Behind the robot's visor, something has to hold the display, a camera and a microphone. x is from the head's middle, z from the tilt axis.

Two upright flanges of the head's frame face forward, out to x ±66 and from z −62 to 0. They have M4 nuts at x ±57, z −8 and −24. Screws of 3.5 for the face cover also come forward through them at x ±57, z −39 and −54, and must pass into the cover's posts, 7.5 across, which stand on this part's front.

The display (168 × 60) has M3 threads at x ±34, z 18 and 54, and its socket in the middle of its back, at z 36. Leads to speakers, helmet lamps and helmet camera also leave its back, at x ±70, z 24, at x ±66, ±72 and ±78, z 52, and at x 54, z 58, and need a free way to the rear. The camera has M3 threads at x ±10, z 76. The microphone, 28 × 14, is bonded on at z −48. Together they weigh about 150 g; people's hands load the frame, and a push on the face only squeezes this part between the cover's posts and the flanges. At z −62 the face cover leaves 77 on each side. One per robot, 50 a year.

Everything here faces forward in one plane and weighs 150 g, so a flat plate is enough: 5052-H32, 2 thick, laser-cut and tumbled, with no bends.

Its lower part is 132 wide, as wide as the two flanges, and lies on them over their full height. Above them it narrows to 92, which clears the leads beside it and still holds the display's and camera's screws, and it ends at z 84, 8 above the camera's.

All holes are cut with the outline. There are 4.5 holes for its own M4 screws, 4 mm holes where the face cover's screws pass, and 3.4 holes for the M3 screws. A 20 mm hole at z 36 lets the lead reach the display's socket straight from behind. The microphone needs only the plain face at z −48.

The corners are rounded to 4.

The model, in FreeCAD:

```python
"""Head carrier. A plate across the two flanges of the head's frame for display, camera and microphone; its own screws clamp it to them.

It is drawn flat: y here is the height z from the tilt axis, its back lies on z = 0, and its front looks along +z."""

import FreeCAD as App
import Part
from FreeCAD import Vector

CLEAR = {3: 3.4, 4: 4.5, 5: 5.5, 6: 6.6, 8: 9}


def both(*points):
    """The points and their mirror images across x = 0."""
    return [(s * x, y) for x, y in points for s in (1, -1)]


def four(x, y):
    return [(x, y), (-x, y), (-x, -y), (x, -y)]


HEAD_FLANGE_X = 66
HEAD_SCREW_X = 57
FRONT_FLANGE = (-62, 0)
CARRIER_T = 2
CARRIER_TOP = 84
CARRIER_TAB = 46
CARRIER_SCREWS = both((HEAD_SCREW_X, -8), (HEAD_SCREW_X, -24))
DISPLAY_Z = 36
DISPLAY_SCREWS = four(34, 18)
VISOR_CAMERA_Z = 76
CAMERA_SCREWS = both((10, 0))
FACE_SCREWS = both((HEAD_SCREW_X, -39), (HEAD_SCREW_X, -54))
CARRIER_HOLES = ([(x, z, CLEAR[3]) for x, z in [(a, DISPLAY_Z + b) for a, b in DISPLAY_SCREWS] + [(a, VISOR_CAMERA_Z) for a, _ in CAMERA_SCREWS]]
                 + [(x, z, 4) for x, z in FACE_SCREWS] + [(x, z, CLEAR[4]) for x, z in CARRIER_SCREWS] + [(0, DISPLAY_Z, 20)])

low, high = FRONT_FLANGE
half = [(HEAD_FLANGE_X, low), (HEAD_FLANGE_X, high), (CARRIER_TAB, DISPLAY_Z), (CARRIER_TAB, CARRIER_TOP)]
outline = [Vector(x, z, 0) for x, z in half + [(-x, z) for x, z in half[::-1]]]
carrier = Part.Face(Part.makePolygon(outline + outline[:1])).extrude(Vector(0, 0, CARRIER_T))
corners = [e for e in carrier.Edges if abs(e.CenterOfMass.z - CARRIER_T / 2) < 1e-6]
carrier = carrier.makeFillet(4, corners)
for x, z, d in CARRIER_HOLES:
    carrier = carrier.cut(Part.makeCylinder(d / 2, CARRIER_T + 2, Vector(x, z, -1)))

result = carrier
Part.show(result)
```
